A 7-inch propeller for a racing quadcopter, turning clockwise seen from above, thrust upward. Disc diameter: 178 mm.

Datum is the motor's seat, a 12 mm flat face. A 5 mm stud rises 15.2 mm from it, threaded M5 from 5.2 mm up. A flanged lock nut, 7.1 mm high with an 11.8 mm flange, clamps the hub and must engage fully; friction alone carries the drive.

The motor gives 0.3 N m for seconds and 0.15 N m for good, at up to 21,500 rpm. Aim for 25 N at that speed, and say so if the torque will not allow it. Loaded hover takes 9.6 N.

It must run smoothly, since the camera and gyro share the frame. It will strike grass and may break then. Two go on each craft, 6,000 a year.

Twisted, thin blades in thousands call for injection moulding. PA6-GF30 is chosen for stiffness; the price is that it snaps sooner than polycarbonate in a crash.

Three blades share the thrust. Each is widest, 17.6 mm in plan, at 34 mm radius, and thins from about 3.5 mm at the hub to 0.8 mm at the tip, with a 0.5 mm trailing edge that the mould can fill. The blade angle gives about 89 mm of pitch: 2π x 64 x 3.0 / 13.6.

At full speed a blade pulls with 0.0022 kg x 0.038 m x (2,251 rad/s)² = 424 N. Its root therefore leaves the hub near the top, in line with that pull, and 25 mm² of section bears 17 MPa before bending.

The hub is 13 mm across with 1 degree of draft, and 7.7 mm high, so the nut ends 0.4 mm below the stud's tip. A single taper, widening down to the seat, would catch beneath the blades: the lower half of the mould forms about 4 mm of the hub's height there, and would be undercut by 0.07 mm a side. The hub therefore narrows by 1 degree both ways, to 12.9 mm at the seat, from a straight band between 3.8 and 6.2 mm up. The band holds the parting line, which climbs from each blade's trailing edge to the next one's leading edge. The bore is 5.02 mm. I estimate 0.33 N m for 25 N, so 0.3 N m gives about 23 N: short of the aim, to be tested.

The model, in build123d:

```python
"""Propeller CW."""

import math
from build123d import *

BLADES, HUB_D, HUB_H, HUB_BORE, HUB_DRAFT = 3, 13, 7.7, 5.02, 1  # standard M5 propeller hub
HUB_BAND = (3.8, 6.2)  # from and to, straight: the mould parts here, from each trailing edge up to the next leading edge
TRAILING_EDGE = 0.5  # the least land that a mould keeps
BLADE = [  # radius, leading edge ahead and high, width in plan, drop to the trailing edge, camber, thickness
    (4, 4.2, 5.7, 8.4, 1.2, 0.3, 3.8),  # the root leaves the top of the hub, in line with the blade's pull
    (10, 5.8, 7.9, 11.6, 5.6, 0.6, 3.2),
    (17, 7.6, 9.5, 15.6, 8.8, 0.8, 2.5),
    (25, 8.4, 9.2, 17.3, 8.2, 0.85, 2.2),
    (34, 8.6, 8.6, 17.6, 6.8, 0.85, 2.0),
    (44, 8.4, 8.0, 17.0, 5.4, 0.8, 1.8),
    (54, 7.9, 7.4, 15.7, 4.1, 0.7, 1.6),
    (64, 7.0, 6.8, 13.6, 3.0, 0.6, 1.4),
    (73, 5.9, 6.3, 11.2, 2.2, 0.45, 1.2),
    (80, 4.7, 5.9, 8.7, 1.5, 0.35, 1.0),
    (85, 3.5, 5.7, 6.6, 1.1, 0.25, 0.9),
    (88.9, 1.9, 5.5, 4.2, 0.7, 0.15, 0.8)]
CHORD_STEPS = [(k / 6) ** 2 for k in range(7)]  # closer together round the nose


def camber_point(row, s, hand):
    """On the middle line of one station of a blade, s of the way from its nose to its trailing edge."""
    r, ahead, high, width, drop, camber, _ = row
    return Vector(r, hand * (ahead - width * s), high - drop * s + 4 * camber * s * (1 - s))


def aerofoil(row, hand):
    """One station: from the thin trailing edge along the face, round the nose and over the back."""
    halves = [Vector(0, 0, math.sqrt(s) * (2.6 * (row[-1] - 0.6 * TRAILING_EDGE) * (1 - s) + TRAILING_EDGE) / 2) for s in CHORD_STEPS]
    face, back = ([camber_point(row, s, hand) + half * side for s, half in zip(CHORD_STEPS, halves)] for side in (-1, 1))
    points = face[:0:-1] + back
    return Wire([Edge.make_spline(points, parameters=list(range(len(points)))), Edge.make_line(points[-1], points[0])])


hand = -1

blade = Solid.make_loft([aerofoil(row, hand) for row in BLADE])
with BuildPart() as propeller:
    (low, high), lean = HUB_BAND, math.tan(math.radians(HUB_DRAFT))
    with BuildSketch(Plane.XZ):  # the hub narrows both ways from its band
        Polygon((0, 0), (HUB_D / 2 - low * lean, 0), (HUB_D / 2, low), (HUB_D / 2, high),
                (HUB_D / 2 - (HUB_H - high) * lean, HUB_H), (0, HUB_H), align=None)
    revolve(axis=Axis.Z)
    with PolarLocations(0, BLADES):
        add(blade)
    Hole(HUB_BORE / 2)

result = propeller.part
```
